- Lies between a quadcopter's soft pouch battery and the hard floor of its bay, and keeps the battery from creeping.
- Datum: top of the floor, z = 0.
- Floor: a flat rim 18 x 24 mm outside and 14 x 19 mm inside, crossed by diagonal ribs.
- Battery: 18 x 58 x 7.4 mm, 14 g, slid in lengthwise, then held down by a strap 0.8 mm thick.
- The bay's sloping upper corners let the battery's underside lie at z = 1.7 at most.
- A hard landing presses it with about 1.6 N.
- Room temperature, dry. 300 a year.

A pouch cell shouldn't rest on bare ribs, so the pad has to be soft and to grip when the strap squeezes it. Self-adhesive foam does both and stays on the floor while the battery slides in and out.

The bay's sloping corners allow 1.7 mm under the battery. I use 1 mm sheet, which leaves 0.7 mm of height for sliding the battery in.

The outline follows the 18 x 24 mm floor, so the adhesive has both the rim and the ribs to hold on to. The corners are rounded to 2 mm. It is a flat shape cut straight from sheet.

The model, in CadQuery:

```python
"""Cell pad."""

import cadquery as cq

PAD = (18, 24, 1)
PAD_CORNER = 2

result = cq.Workplane("XY").rect(PAD[0], PAD[1]).extrude(PAD[2]).edges("|Z").fillet(PAD_CORNER)
```
